Each end of a cutter's 300 mm wide aluminium rail needs a closure that also stops the carriage, 600 a year in all. From the rail's middle plane and foot, the rail offers M6 threads at (0, 100), (±126, 102) and (±134, 18.5) mm, its deck is 110 high, shafts end flush at (±148.8, 103), and M8 T-bolts must still slide into the foot slots at ±137. A rubber buffer of 25 mm diameter with an M6 stud sits on the middle plane 134 mm up, where a stalled drive pushes outward with 540 N; the carriage's rear fittings begin 147 mm up on the buffer's side and come no closer than the buffer allows.

The buffer sits 24 mm above the deck, so the plate follows the rail's outline and grows an ear in the middle, up to 148 mm. The ear is 40 mm wide at the top and widens to 64 at the deck, where the bending is greater.

The middle screw lies 34 mm below the buffer. There the moment is 540 × 34 = 18.4 N m. Counting only 57 mm of width beside the hole, a 5 mm plate sees 6 × 18,400 / (57 × 25) ≈ 77 MPa, which S235 carries easily.

It is flat, so it is laser-cut in one step and powder-coated. All six holes are 6.6 mm: five for the rail's threads, one for the buffer. The T-slot's shape is cut out at each foot, so bolts can be added with the plate on. The outer edges cover most of each shaft's end and keep the shafts from creeping out.

The model, in CadQuery:

```python
"""Rail end plate."""

import cadquery as cq

RAIL_W = 300
DECK = 110  # height of the rail's deck
RIDGE_W, RIDGE_H = 13, 4
ARCH_Z, ARCH_X, FOOT_W, FOOT_H = 70, 88, 25, 14.4  # hollow underside between the two feet
FOOT_SLOT_X = 137  # takes the M8 x 45 T-bolts that hold the rail down
BOLT_SLOT = (8.4, 4, 16, 11)  # for M8 T-bolts
RAIL_PORTS = [(126, DECK - 8), (134, 18.5), (0, DECK - 10)]  # M6 screw ports; the middle one takes the buffer's force
END_T = 5
EAR_W = 40
RAIL_SHAFT_Z = DECK - 7
WHEEL_W = 14
BUSH_L = 19
WHEEL_STAND = BUSH_L + WHEEL_W / 2
BASE_Z = RAIL_SHAFT_Z + WHEEL_STAND
BASE_T = 10
CLEAR = {2: 2.4, 3: 3.4, 4: 4.5, 5: 5.5, 6: 6.6, 8: 9}


def near(body, point):
    return body.edges("|Z").edges(cq.selectors.NearestToPointSelector((*point, END_T / 2))).val()


def tee_slot(size, at):
    """A T-slot that opens at a point and runs up from it, as deep as the plate is thick."""
    mouth, lip, width, depth = size
    half = [(mouth / 2, -1), (mouth / 2, lip), (width / 2, lip), (width / 2, depth)]
    return (
        cq.Workplane("XY", origin=(*at, 0))
        .polyline([*half, *[(-x, y) for x, y in half[::-1]]])
        .close()
        .extrude(END_T)
    )


RAIL_SHAPE = [(0, DECK), (RAIL_W / 2 - RIDGE_W, DECK), (RAIL_W / 2 - RIDGE_W, DECK + RIDGE_H), (RAIL_W / 2, DECK + RIDGE_H), (RAIL_W / 2, 0),
              (RAIL_W / 2 - FOOT_W, 0), (RAIL_W / 2 - FOOT_W, FOOT_H), (ARCH_X, ARCH_Z), (0, ARCH_Z)]
RAIL_SCREWS = sorted({(s * x, z) for s in (-1, 1) for x, z in RAIL_PORTS})
BUFFER_Z = BASE_Z + BASE_T / 2

ear = [(0, BUFFER_Z + 14), (EAR_W / 2, BUFFER_Z + 14), (EAR_W / 2 + 12, DECK)]
plate = cq.Workplane("XY").polyline([*ear, *RAIL_SHAPE[1:]]).close().extrude(END_T)
plate = plate.newObject([near(plate, p) for p in (*ear[1:], RAIL_SHAPE[-2])]).fillet(6)
plate = plate.newObject([near(plate, p) for p in RAIL_SHAPE[1:6]]).fillet(1)
plate = plate.cut(tee_slot(BOLT_SLOT, (FOOT_SLOT_X, 0)))  # the T-bolts enter here
plate = plate.mirror("YZ", union=True)

screws = cq.Workplane("XY").pushPoints([*RAIL_SCREWS, (0, BUFFER_Z)]).circle(CLEAR[6] / 2).extrude(END_T)

result = plate.cut(screws)
```
